This cover closes the gearbox of a small steering servo and carries it in the car. 50,000 a year; -10 to 50 °C, greased inside.

Datum: centre of the servo's base, x along, z up.
- Sits at z = 20 on a 31.46 × 16.36 rim with a 0.8 high locating lip, 29.36 × 14.26 outside.
- Output axis x = -7.5: 8 × 2 bearing at z 28 to 30, loaded 117 N sideways; 5 mm shaft passes out.
- 1.2 mm gear pins at x = 1.1 (top z 29.5) and 8.1 (29.3), within 0.02 of place; moulds hold 0.1. Gears thrust at 27.85 and 28.05.
- Output wheel, 13.7 across, rises to 25.9. Its 1.2 mm pin, 4.8 off axis, top 27.4 at rest, points to -x; stop it at ±95° against 94 N.
- 1.6 mm screws at (±13.85, ±6.3) reach z 24.3.
- Chassis: 4.6 holes at 39.0 × 8.2, 2.4 end slots, face at z 22.3.
- Label 6.7 × 10.8 on top.
- Steering arm sweeps at z 32.1.

One piece takes the bearing, the pins and the chassis ears, so the side load has a short way out. It is moulded in PA6-GF30 with a straight pull, parted under the ears.

The bearing seat is 0.06 mm tight. A relief above it keeps the cover off the inner ring. The pin sockets are cored at 1.0 mm and reamed to 1.2 in a jig located on that seat, because the mould alone would miss by up to 0.1.

Two posts hang from the roof as end stops. The 94 N acts about 1.6 mm below their root, on a section of 3.3 × 2.4 mm: about 47 MPa. They end at z 26.05, 0.15 above the raised wheel.

The roof is vaulted up to 29.3 under a raised panel, and a rib ties the three bosses together. The ears are 2.4 mm thick, each with a curved gusset. The top ring ends at 31.0, 1.1 below the arm. The label lies in a recess 0.25 deep.

CAD program (FreeCAD, mm):

```python
"""Top cover."""

import math

import FreeCAD as App
import Part
from FreeCAD import Vector

LENGTH, WIDTH, CORNER_R, EDGE_R = 31.5, 16.4, 0.7, 0.35
DRAFT = 0.5
UPPER_SEAM = 20.0
TOP_Z = 29.3
SEAM_BREAK = 0.1
WALL, FLOOR, ROOT_R = 1.05, 1.1, 0.3
SCREW_X, SCREW_Y, COLUMN_R = 13.85, 6.3, 1.75
SCREW_HOLE = 1.8
PILOT_D = 1.3
PILOT_DEPTH = 7.8
RIB = 0.9
LEAD_IN = 0.3
EAR_Z, EAR_T, EAR_SPAN, EAR_W, EAR_R, EAR_EDGE_R = 22.3, 2.4, 43.6, 15.7, 0.4, 0.2
MOUNT_PITCH_X, MOUNT_PITCH_Y, MOUNT_D, MOUNT_SLOT = 39.0, 8.2, 4.6, 2.4
GUSSET_L, GUSSET_R, GUSSET_W = 1.9, 2.4, 0.8
PANEL_R, PANEL_H, PANEL_SIDE, PANEL_BEVEL, PANEL_BLEND = 7.7, 1.2, 0.55, 0.9, 0.5
PANEL_END, RAMP_X, RAMP_L, SHELF_H, SHELF_EDGE_R = 15.3, 12.4, 0.8, 0.6, 0.25
PANEL_Z = TOP_Z + PANEL_H
RINGS = ((10.6, 0.15), (9.0, 0.5))  # diameter, height over the panel
RING_Z = PANEL_Z + RINGS[-1][1]
LABEL_X = 7.35
RECESS_L, RECESS_W, RECESS_R, RECESS_DEPTH = 7.1, 11.1, 0.3, 0.25
CEILING_Z, VAULT_Z, VAULT_R, VAULT_END = 28.2, 29.3, 6.2, 11.8
OUTPUT_X = -7.5
MIDDLE_X = OUTPUT_X + 8.6
REAR_X = MIDDLE_X + 7.0  # rear pin and motor
TRAVEL = 95  # to each side
OUTPUT_FACE = 3.0
BORE_LEAD = 0.2
LOWER_PINION_L = 3.0
REAR_PINION_L = 3.55
TOP_PINION_L = 4.95
PIN_D = 1.2
END_PLAY = 0.2
GEAR_GAP = 0.35
NEST_Z = 19.7
TOWER_Z = 24.3
LONG_BOSS_Z, SHORT_BOSS_Z = NEST_Z + LOWER_PINION_L + TOP_PINION_L + END_PLAY, TOWER_Z + REAR_PINION_L + END_PLAY  # thrust faces in the top cover
LONG_PIN_L, LONG_PIN_Z, SHORT_PIN_L, SHORT_PIN_Z, PIN_ROOM = 12, 17.5, 7, 22.3, 0.2
COVER_SOCKETS = ((MIDDLE_X, LONG_BOSS_Z, LONG_PIN_Z + LONG_PIN_L + PIN_ROOM), (REAR_X, SHORT_BOSS_Z, SHORT_PIN_Z + SHORT_PIN_L + PIN_ROOM))
PIN_BOSS_D = 3.2
SOCKET_CORE_D = 1.0
UPPER_BEARING = (5, 8, 2)
UPPER_GRIP = 0.06
RING_WALL, RELIEF = 0.45, 0.2
OUTPUT_Z = 21.1
SKIRT_H = 1.6
UPPER_BEARING_Z = 28.0
SHAFT_HOLE = 5.3
STOP_D = 1.2
POST_T = 2.4
OUTPUT_WHEEL_TOP = OUTPUT_Z + SKIRT_H + OUTPUT_FACE
ORIGIN = Vector(0, 0, 0)
UP = Vector(0, 0, 1)


def drawn_in(z):
    """How far draft has drawn the outer wall in from its widest line, under the ears."""
    return abs(z - EAR_Z) * math.tan(math.radians(DRAFT))


def rounded(corners):
    """A closed wire round corners given as (point, radius)."""
    arcs = []
    for i, (point, radius) in enumerate(corners):
        if not radius:
            arcs.append((point, None, point))
            continue
        back = (corners[i - 1][0] - point).normalize()
        ahead = (corners[(i + 1) % len(corners)][0] - point).normalize()
        half = back.getAngle(ahead) / 2
        reach = radius / math.tan(half)
        middle = point + (back + ahead).normalize() * (radius / math.sin(half) - radius)
        arcs.append((point + back * reach, middle, point + ahead * reach))
    edges = []
    for i, (start, middle, end) in enumerate(arcs):
        if middle is not None:
            edges.append(Part.Arc(start, middle, end).toShape())
        edges.append(Part.LineSegment(end, arcs[(i + 1) % len(arcs)][0]).toShape())
    return Part.Wire(edges)


def rectangle(length, width, radius=0, x=0, y=0):
    """A rectangular outline about (x, y), as a function of height and inset."""
    def outline(z, inset):
        a, b = length / 2 - inset, width / 2 - inset
        r = radius - inset if radius else 0
        return rounded([(Vector(x + i * a, y + j * b, z), r) for i, j in ((-1, -1), (1, -1), (1, 1), (-1, 1))])
    return outline


def edges_at(shape, z):
    return [e for e in shape.Edges if abs(e.CenterOfMass.z - z) < 1e-4]


def drafted(outline, start, end, angle=DRAFT, end_r=0.0):
    """An outline drawn from one height to another, narrowing by the angle of draft; end_r rounds the edge of its far end."""
    inset = abs(end - start) * math.tan(math.radians(angle))
    prism = Part.makeLoft([outline(start, 0), outline(end, inset)], True, True)
    if end_r:
        prism = prism.makeFillet(end_r, edges_at(prism, end))
    return prism


def drafted_box(length, width, start, end):
    """A sharp-edged block about the z axis, narrowing by the angle of draft from start to end."""
    inset = abs(end - start) * math.tan(math.radians(DRAFT))
    (low, a), (high, b) = sorted(((start, 0), (end, inset)))
    x, y = length / 2, width / 2
    # a wedge narrows along y, so it is stood upright
    block = Part.makeWedge(a - x, low, a - y, b - y, b - x, x - a, high, y - a, y - b, x - b)
    block.rotate(ORIGIN, Vector(1, 0, 0), 90)
    return block


def gear_room():
    """The inside of the case, between the four screw columns."""
    wall = drawn_in(UPPER_SEAM) + WALL
    room = drafted_box(LENGTH - 2 * wall, WIDTH - 2 * wall, UPPER_SEAM, CEILING_Z)
    # four blocks that fill the corners, rounded about the case screws
    size = 2 * (COLUMN_R + 2)
    for i in (-1, 1):
        for j in (-1, 1):
            block = rectangle(size, size, COLUMN_R, i * (SCREW_X + 2), j * (SCREW_Y + 2))
            room = room.cut(drafted(block, UPPER_SEAM, CEILING_Z, -DRAFT))
    return room.makeFillet(ROOT_R, edges_at(room, CEILING_Z))


def vault_outline(z, inset):
    """A slot from the output to the end of the vault."""
    r, a, b = VAULT_R - inset, OUTPUT_X, VAULT_END - VAULT_R
    return Part.Wire([
        Part.LineSegment(Vector(a, -r, z), Vector(b, -r, z)).toShape(),
        Part.Arc(Vector(b, -r, z), Vector(b + r, 0, z), Vector(b, r, z)).toShape(),
        Part.LineSegment(Vector(b, r, z), Vector(a, r, z)).toShape(),
        Part.Arc(Vector(a, r, z), Vector(a - r, 0, z), Vector(a, -r, z)).toShape(),
    ])


def radius_arc(start, end, radius):
    """An arc in an upright plane along x, bulging to the left of its way."""
    chord = end - start
    sagitta = radius - math.sqrt(radius ** 2 - (chord.Length / 2) ** 2)
    side = Vector(-chord.z, 0, chord.x).normalize()
    return Part.Arc(start, (start + end) * 0.5 + side * sagitta, end).toShape()


def turned(points, x=0, y=0):
    """A profile of (radius, height) points turned about an upright axis."""
    profile = [Vector(x + r, y, z) for r, z in points]
    return Part.Face(Part.makePolygon(profile + profile[:1])).revolve(Vector(x, y, 0), UP, 360)


def countersunk(x, y, z, radius, sink_r, depth, angle):
    """A blind hole that goes up from z, with a countersunk mouth."""
    sink = (sink_r - radius) / math.tan(math.radians(angle / 2))
    return turned([(0, z), (sink_r, z), (radius, z + sink), (radius, z + depth), (0, z + depth)], x, y)


def top_panel():
    """The raised panel: bevelled along its sides, round about the output, with a bevel down to a shelf at its far end."""
    half = Part.Face(rounded([
        (Vector(OUTPUT_X, 0, TOP_Z), 0),
        (Vector(OUTPUT_X, PANEL_R, TOP_Z), 0),
        (Vector(OUTPUT_X, PANEL_R - 0.02, TOP_Z + PANEL_SIDE), PANEL_BLEND),
        (Vector(OUTPUT_X, PANEL_R - PANEL_BEVEL, PANEL_Z), PANEL_BLEND),
        (Vector(OUTPUT_X, 0, PANEL_Z), 0),
    ]))
    end = half.revolve(Vector(OUTPUT_X, 0, 0), UP, 180)
    side = half.extrude(Vector(PANEL_END - OUTPUT_X, 0, 0))
    panel = end.multiFuse([side, side.mirror(ORIGIN, Vector(0, 1, 0))]).removeSplitter()
    ramp = Part.Face(rounded([
        (Vector(0, -WIDTH, PANEL_Z), 0),
        (Vector(RAMP_X, -WIDTH, PANEL_Z), PANEL_BLEND),
        (Vector(RAMP_X + RAMP_L, -WIDTH, TOP_Z + SHELF_H), PANEL_BLEND),
        (Vector(PANEL_END - 0.02, -WIDTH, TOP_Z + SHELF_H), SHELF_EDGE_R),
        (Vector(PANEL_END, -WIDTH, TOP_Z), 0),
        (Vector(LENGTH, -WIDTH, TOP_Z), 0),
        (Vector(LENGTH, -WIDTH, PANEL_Z + 1), 0),
        (Vector(0, -WIDTH, PANEL_Z + 1), 0),
    ]))
    panel = panel.cut(ramp.extrude(Vector(0, 2 * WIDTH, 0)))
    frame = rectangle(2 * PANEL_END + 0.04, 2 * PANEL_R + 0.04, CORNER_R)
    return panel.common(drafted(frame, TOP_Z, TOP_Z + 2 * PANEL_H)).removeSplitter()


def ear_hole():
    """A drafted mounting hole whose upper edge is rounded."""
    top_r = MOUNT_D / 2 + EAR_T * math.tan(math.radians(2 * DRAFT))
    neck, mouth = Vector(top_r, 0, EAR_T - EAR_EDGE_R), Vector(top_r + EAR_EDGE_R, 0, EAR_T + 0.02)
    arc = radius_arc(neck, mouth, 1.2 * EAR_EDGE_R)
    rest = Part.makePolygon([mouth, Vector(0, 0, mouth.z), Vector(0, 0, 0), Vector(MOUNT_D / 2, 0, 0), neck])
    return Part.Face(Part.Wire([arc] + rest.Edges)).revolve(ORIGIN, UP, 360)


reamed = True

# shell
widest = rectangle(LENGTH, WIDTH, CORNER_R)
upper = drafted(widest, EAR_Z, TOP_Z, end_r=EDGE_R)
lower = drafted(widest, EAR_Z, UPPER_SEAM)
lower = lower.makeChamfer(SEAM_BREAK, edges_at(lower, UPPER_SEAM))
cover = upper.fuse(lower).removeSplitter()

# ears with four open mounting holes
ears = drafted(rectangle(EAR_SPAN, EAR_W, EAR_R), EAR_Z, EAR_Z + EAR_T, 2 * DRAFT, EAR_EDGE_R)
for i in (-1, 1):
    for j in (-1, 1):
        y = j * MOUNT_PITCH_Y / 2
        mounting_hole = ear_hole()
        mounting_hole.rotate(ORIGIN, UP, 0 if i > 0 else 180)  # its seam lies in the slot
        mounting_hole.translate(Vector(i * MOUNT_PITCH_X / 2, y, EAR_Z))
        slot = rectangle(MOUNT_D, MOUNT_SLOT, x=i * EAR_SPAN / 2, y=y)
        ears = ears.cut(mounting_hole)
        ears = ears.cut(drafted(slot, EAR_Z, EAR_Z + EAR_T, -2 * DRAFT))
cover = cover.fuse(ears).removeSplitter()

# a hollow-curved gusset on each ear
foot = Vector(LENGTH / 2 + GUSSET_L, -GUSSET_W / 2, EAR_Z + EAR_T)
head = Vector(LENGTH / 2 - 0.1, -GUSSET_W / 2, EAR_Z + EAR_T + GUSSET_L)
legs = Part.makePolygon([head, Vector(head.x, head.y, foot.z), foot])
gusset = Part.Face(Part.Wire([radius_arc(foot, head, GUSSET_R)] + legs.Edges)).extrude(Vector(0, GUSSET_W, 0))
cover = cover.multiFuse([gusset, gusset.mirror(ORIGIN, Vector(1, 0, 0))]).removeSplitter()

# panel, rings and label recess
cover = cover.fuse(top_panel()).removeSplitter()
for diameter, height in RINGS:
    top_r = diameter / 2 - height * math.tan(math.radians(3))
    cover = cover.fuse(Part.makeCone(diameter / 2, top_r, height, Vector(OUTPUT_X, 0, PANEL_Z))).removeSplitter()
recess = Part.Face(rectangle(RECESS_L, RECESS_W, RECESS_R, x=LABEL_X)(PANEL_Z - RECESS_DEPTH, 0))
cover = cover.cut(recess.extrude(Vector(0, 0, RECESS_DEPTH)))

# gear room, vaulted under the panel
cover = cover.cut(gear_room()).removeSplitter()
mouth = [
    e for e in edges_at(cover, UPPER_SEAM)
    if abs(e.CenterOfMass.x) < LENGTH / 2 - WALL and abs(e.CenterOfMass.y) < WIDTH / 2 - WALL
]
cover = cover.makeChamfer(LEAD_IN, mouth)
cover = cover.cut(drafted(vault_outline, CEILING_Z, VAULT_Z, 5))

# bosses for the bearing and both pins, tied by a rib
bosses = ((OUTPUT_X, UPPER_BEARING[1] + 2 * FLOOR, UPPER_BEARING_Z), *((x, PIN_BOSS_D, z) for x, z, _ in COVER_SOCKETS))
for x, diameter, z in bosses:
    boss = Part.makeCone(diameter / 2, diameter / 2 + 0.05, VAULT_Z - z, Vector(x, 0, z))
    boss.rotate(Vector(x, 0, 0), UP, 65)  # the seam of the bearing's boss lies in a post
    cover = cover.fuse(boss).removeSplitter()
# the rib runs on into the end of the vault
rib = Part.makeBox(VAULT_END - OUTPUT_X + 0.5, RIB, VAULT_Z - CEILING_Z, Vector(OUTPUT_X, -RIB / 2, CEILING_Z))
cover = cover.fuse(rib).removeSplitter()

# two posts that end the stop pin's travel
post_l = 3.3
for side in (-1, 1):
    post = drafted_box(post_l, POST_T, VAULT_Z, OUTPUT_WHEEL_TOP + GEAR_GAP)
    post.translate(Vector(UPPER_BEARING[1] / 2 + 0.2 + post_l / 2, -side * (STOP_D + POST_T) / 2, 0))
    post.rotate(ORIGIN, UP, side * (180 - TRAVEL))
    post.translate(Vector(OUTPUT_X, 0, 0))
    cover = cover.fuse(post).removeSplitter()

# bearing seat, relieved over the inner ring; pin sockets; screw pilots
seat_r = (UPPER_BEARING[1] - UPPER_GRIP) / 2
seat_z = UPPER_BEARING_Z + UPPER_BEARING[2]
relief_r = UPPER_BEARING[1] / 2 - RING_WALL
cover = cover.cut(turned([
    (0, UPPER_BEARING_Z),
    (UPPER_BEARING[1] / 2 + 0.15, UPPER_BEARING_Z),
    (seat_r, UPPER_BEARING_Z + LEAD_IN),
    (seat_r, seat_z),
    (relief_r, seat_z),
    (relief_r, seat_z + RELIEF),
    (SHAFT_HOLE / 2, seat_z + RELIEF),
    (SHAFT_HOLE / 2, RING_Z),
    (0, RING_Z),
], OUTPUT_X))
for x, z, end in COVER_SOCKETS:
    cover = cover.cut(countersunk(x, 0, z, (PIN_D if reamed else SOCKET_CORE_D) / 2, PIN_D / 2 + BORE_LEAD, end - z, 90))
for x in (-SCREW_X, SCREW_X):
    for y in (-SCREW_Y, SCREW_Y):
        cover = cover.cut(countersunk(x, y, UPPER_SEAM, PILOT_D / 2, SCREW_HOLE / 2, PILOT_DEPTH, 60))

result = cover.removeSplitter()
Part.show(result)
```
